Robot joints show their screws on the outside of a sheet cheek, and we want them hidden. The cover is pushed on by hand and comes off with a finger nail for service, with no screws of its own. 80,000 a year.

The datum is the joint's axis, on the cheek's outer face; z points out. The cheek is 1.5 mm thick, with a round end of 11 mm radius toward +x and straight edges at y = ±11. At x = -15.5 it starts to bend away into a web, whose back is at x = -18.5.

Each straight edge has a notch, from about x = -10.5 to -5.5, down to y = ±9. There are free 2.2 mm holes at 7.5 mm from the axis, at 0°, 90° and 270°.

There are two kinds of cheek, and one cover must fit both. One has four screw heads, 1.6 mm high, at 45° on the same circle, a 2.1 mm high one in the middle, and a disc, 20 mm across, right behind the holes. The other has only a flange in the middle, 11 mm across, with a screw head that stands 4.1 mm high. Behind the cheek 3 mm are free, but for that disc. Stay below z = 8.

A snap-on shell in PC-ABS suits this: tough enough for a spring hook, and cheap to mould at 80,000 a year.

The tallest screw stands at 4.1 mm. The roof's inside is at 4.9 mm, and 1.6 mm of wall brings the top to 6.5 mm. The skirt follows the cheek 0.5 mm outside its edge and hangs 1.3 mm down over it.

Four ribs stand on the cheek and set the height. Three pegs, 1.4 mm long, enter the holes and stop short of the disc.

Two hooks hang from the roof into the notches, clear of the skirt. Each is 1 mm thick and 6.4 mm long to its barb, which reaches 0.5 mm under the sheet. Bending it by that much strains it 1.5 × 1 × 0.5 / 6.4² = 1.8 %, fair for this plastic. The catches slope, so a firm pull frees them, and a notch in the rim over the bend takes the nail.

The barbs are undercuts. Slots through the end wall let one forked slide form both.

The model, in build123d:

```python
"""Cap. Hides the screws in a yoke's cheek: it stands on four ribs, three pegs locate it, and two hooks snap under the cheek."""

import math
from build123d import *

RIGHT, LEFT = -1, 1
SIDES = {RIGHT: "right", LEFT: "left"}
YOKE_ARM = 18.5  # from a yoke's axis to the back of its web
HORN_CIRCLE = 7.5
SHEET, BEND_R = 1.5, 1.5
BEND = SHEET + BEND_R
THIN_WALL = 1.6
DRAFT = 0.7
BOSS_DRAFT = 0.5
PEG_D, PEG_LENGTH = 2, 1.4  # locate a cover in the sheet
BARB, BARB_PLAY = 0.5, 0.1  # how far a hook reaches over the sheet, and its play
COVER_HEIGHT = 6.5  # the cap's top over the cheek


def circle_of(radius, angles, x=0.0):
    return [(x + radius * math.cos(math.radians(a)), radius * math.sin(math.radians(a))) for a in angles]


def oblong(x, y, width, height, radius):
    return [(x + a * width / 2, y + b * height / 2, radius) for a, b in ((-1, -1), (1, -1), (1, 1), (-1, 1))]


CAP_PEGS = circle_of(HORN_CIRCLE, (0, 90, 270))
CAP_HOOK_X, HOOK_NOTCH = (-10, -6), 9  # a cap's hooks pass through notches in the cheek's edges, down to this half width


def outline(points):
    """A polygon whose corners (x, y, r) are rounded."""
    with BuildSketch() as sketch:
        with BuildLine():
            Polyline([p[:2] for p in points], close=True)
        make_face()
        for x, y, radius in (p for p in points if len(p) > 2):
            fillet(sketch.vertices().sort_by_distance((x, y, 0))[0], radius)
    face = sketch.sketch.faces()[0]
    return face if face.normal_at().Z > 0 else -face


def prism(plane, points, start, end, draft=0.0):
    """The outline on plane, from start to end along its normal, widening by draft."""
    face = plane.offset(start) * outline(points)
    if not draft:
        return Solid.extrude(face, plane.z_dir * (end - start))
    grown = outline(points).outer_wire().offset_2d(abs(end - start) * math.tan(math.radians(draft)))
    return Solid.make_loft([face.outer_wire(), plane.offset(end) * grown], ruled=True)


def posts(plane, spots, d, start, end, draft=0.0):
    """Round posts or holes of diameter d at start, widening by draft toward end."""
    length, way = abs(end - start), plane.z_dir * math.copysign(1, end - start)
    bases = [Plane(plane.from_local_coords((x, y, start)), z_dir=way) for x, y, *_ in spots]
    if draft:
        return [Solid.make_cone(d / 2, d / 2 + length * math.tan(math.radians(draft)), length, base) for base in bases]
    return [Solid.make_cylinder(d / 2, length, base) for base in bases]


CAP_RIM, CAP_RADIUS = -1.3, 13.1
CAP_PLAN = [(-YOKE_ARM, -CAP_RADIUS, 3), (CAP_RADIUS, -CAP_RADIUS, CAP_RADIUS - 0.1), (CAP_RADIUS, CAP_RADIUS, CAP_RADIUS - 0.1), (-YOKE_ARM, CAP_RADIUS, 3)]
CAP_ROOF, CAP_RIB = COVER_HEIGHT - THIN_WALL, 1
HOOK_FACE, HOOK_SLOT = HOOK_NOTCH + BARB_PLAY, 1.6
HOOK_CATCH = [(HOOK_FACE, -SHEET), (HOOK_NOTCH - BARB, -SHEET - 0.5)]  # slopes, so that the cap comes off with a firm pull


def cap_notch():
    """Over the yoke's bend; a finger nail lifts the cap here."""
    return prism(Plane.XY, oblong(-YOKE_ARM, 0, 2 * BEND + 0.2, 2 * CAP_RADIUS + 2, 0.1), CAP_RIM, 0)


def cap_slots(start=-2 * YOKE_ARM):
    """They pass through the end wall, and free the inner face of each hook down to its barb."""
    (face, top), (tip, low) = HOOK_CATCH
    section = [(face, CAP_ROOF), (face, top), (tip, low), (face - HOOK_SLOT, low), (face - HOOK_SLOT, CAP_ROOF)]
    return [prism(Plane.YZ, [(side * y, z) for y, z in section], start, CAP_HOOK_X[1] + 0.2) for side in SIDES]


def cap_hooks():
    """Two spring arms hang from the roof, clear of the wall; a ramp leads each over the cheek's edge."""
    barb, low = HOOK_CATCH[1]
    section = [(HOOK_FACE, CAP_ROOF), *HOOK_CATCH, (barb, low - 0.2), (HOOK_FACE + 0.1, low - 1.5), (HOOK_FACE + CAP_RIB, low - 1.5),
               (HOOK_FACE + CAP_RIB + 0.1, CAP_ROOF)]
    plan = prism(Plane.XY, oblong(sum(CAP_HOOK_X) / 2, 0, CAP_HOOK_X[1] - CAP_HOOK_X[0] - 0.2, 30, 0.1), low - 1.5, CAP_ROOF, DRAFT)
    return [prism(Plane.YZ, [(side * y, z) for y, z in section], -YOKE_ARM, 0) & plan for side in SIDES]


with BuildPart() as cap:
    with BuildSketch(Plane.XY.offset(CAP_RIM)):
        add(outline(CAP_PLAN))
    extrude(amount=COVER_HEIGHT - CAP_RIM, taper=1.5)
    fillet(cap.faces().sort_by(Axis.Z)[-1].edges(), 2)
    with BuildSketch(Plane.XY.offset(CAP_RIM)):
        add(outline(CAP_PLAN))
        offset(amount=-THIN_WALL)
    extrude(amount=COVER_HEIGHT - CAP_RIM - THIN_WALL, taper=1.5, mode=Mode.SUBTRACT)
    add([cap_notch(), *cap_slots()], mode=Mode.SUBTRACT)
    add(cap_hooks())
    with BuildSketch():
        with PolarLocations(HORN_CIRCLE, 3, start_angle=-90, angular_range=270):
            Rectangle(CAP_RIB, 4.4)
        with Locations((4.5 - YOKE_ARM, 0)):
            Rectangle(CAP_RIB, 6)
    extrude(amount=CAP_ROOF + 0.5, taper=-DRAFT)
    add(posts(Plane.XY, CAP_PEGS, PEG_D - 0.05, -PEG_LENGTH, CAP_ROOF + 0.5, BOSS_DRAFT))

result = cap.part
```
